- 1,000 a year, two to each robot arm: one closes either side of the shoulder.
- Datum: the shoulder axis, at the casting's flat outer face; mm.
- Opening to cover: the outline round two circles, R81 on the axis and R66 centred 62 below it. The face ends at R90 above the axis.
- Six M3 threads in the face: at R85 round the axis at 20°, 90° and 160°, and at R70 round the lower centre at 200°, 270° and 340°.
- A foam gasket lies between, 2.5 free, to be squeezed to 1.7 and no further; about 30 N a screw.
- Inside, screw heads stand 7 proud of the face, within 40 of the axis.
- Outside, 28 from the face is free.
- Coolant mist, wiping, straps and knocks; 0 to 40 °C. It is often taken off.

A thousand shallow shells a year pay for a mould. ABS takes knocks, and its black runs right through, so scratches need no paint.

The outline follows the opening 8 mm further out, R89 and R74, which gives the foam an even rim. The shell is 12.5 mm high with 3 mm walls. On its squeezed gasket the roof stands 11.2 mm above the casting, 4.2 clear of the screw heads. The outer edge is rounded to 11 mm, so straps slide off, and the sides have 2° of draft.

Plastic creeps under a screw, and foam has no firm stop. Each screw therefore bears on a flanged steel sleeve 5 mm long: 3.3 for the cover's lug and 1.7 for the foam. The sleeve sets the squeeze however hard the screw is turned.

The heads sit in recesses that open toward the edge, so the mould needs no slides.

The part in build123d (millimetres):

```python
"""Shoulder cover. The origin is on the shoulder axis at the cover's underside, 1.7 outside the casting's face; Y points up and Z outward."""

import math
from functools import cache
from build123d import *

FOAM = 1.7
LIMITER, LIMITER_FLANGE = (4.5, 5), (6.4, 0.5)  # the screws of the side covers seat on steel sleeves, which set the foam's squeeze


def polar(r, angle):
    return r * math.cos(math.radians(angle)), r * math.sin(math.radians(angle))


CHEEK_EGG, CHEEK_RIM, CHEEK_COVER = ((0, 0, 89), (0, -62, 74)), 8, (12.5, 11, 3)  # cover: height, edge radius, wall
CHEEK_SCREWS = [(circle, angle) for circle, angles in zip(CHEEK_EGG, ((20, 90, 160), (200, 270, 340))) for angle in angles]


def slot(a, b, wide):
    return egg((*a, wide / 2), (*b, wide / 2))


def egg(first, second, inset=0):
    """The flat face round two circles (u, v, radius)."""
    (u0, v0, r0), (u1, v1, r1) = first, second
    along, spread = math.degrees(math.atan2(v1 - v0, u1 - u0)), math.degrees(math.acos((r0 - r1) / math.hypot(u1 - u0, v1 - v0)))
    a, b = ([Vector(u, v) + Vector(polar(r - inset, t)) for t in turns] for u, v, r, turns in
            ((*first, (along + spread, along + 180, along - spread)), (*second, (along - spread, along, along + spread))))
    return Face(Wire([Edge.make_three_point_arc(*a), Edge.make_line(a[2], b[0]), Edge.make_three_point_arc(*b), Edge.make_line(b[2], a[0])]))


def disc(d, u=0, v=0):
    return Face(Wire.make_circle(d / 2, Plane((u, v, 0))))


def prism(face, plane, start, end, mode=Mode.ADD, taper=0):
    """Extrudes a flat face from start to end above the plane."""
    extrude(plane.offset(start) * face, abs(end - start), dir=plane.z_dir * math.copysign(1, end - start), taper=taper, mode=mode)


def rod(d, plane, start, end, mode=Mode.ADD, at=(0, 0)):
    prism(disc(d, *at), plane, start, end, mode)


def on_rim(screws, inset):
    return [(u + polar(r - inset, angle)[0], v + polar(r - inset, angle)[1]) for (u, v, r), angle in screws]


CHEEK_SPOTS = on_rim(CHEEK_SCREWS, CHEEK_RIM / 2)
MOULD_DRAFT, LUG = 2, LIMITER[1] - FOAM


def tub(face, high, edge):
    with BuildPart() as body:
        prism(face, Plane.XY, 0, high, taper=MOULD_DRAFT)
        fillet(body.edges().group_by(Axis.Z)[-1], edge)
    return body.part


def notch(spot, angle, wide, start, high, mode):
    """The recess for a screw's head, open toward the edge."""
    far = Vector(spot) + Vector(polar(12, angle))
    prism(slot(spot, (far.X, far.Y), wide), Plane.XY, start, high + 1, mode, -MOULD_DRAFT)


def side_cover(shape, sizes, screws, places):
    high, edge, wall = sizes
    wide = LIMITER_FLANGE[0] + 0.8
    with BuildPart() as outer:
        add(tub(egg(*shape), high, edge))
        for (_, angle), spot in zip(screws, places):
            notch(spot, angle, wide, LUG, high, Mode.SUBTRACT)
    with BuildPart() as room:
        add(tub(egg(*shape, wall), high - wall, edge - wall))
        for (_, angle), spot in zip(screws, places):
            notch(spot, angle, wide + 2 * wall - 1, -1, high, Mode.SUBTRACT)
        for spot in places:
            rod(LIMITER[0] + 0.2, Plane.XY, 0, LUG, at=spot)
    return outer.part, room.part


@cache
def shoulder_cover_shapes():
    return side_cover(CHEEK_EGG, CHEEK_COVER, CHEEK_SCREWS, CHEEK_SPOTS)


def shell_of(outer, room):
    with BuildPart() as cover:
        add(outer)
        add(room, mode=Mode.SUBTRACT)
    return cover.part


result = shell_of(*shoulder_cover_shapes())
```
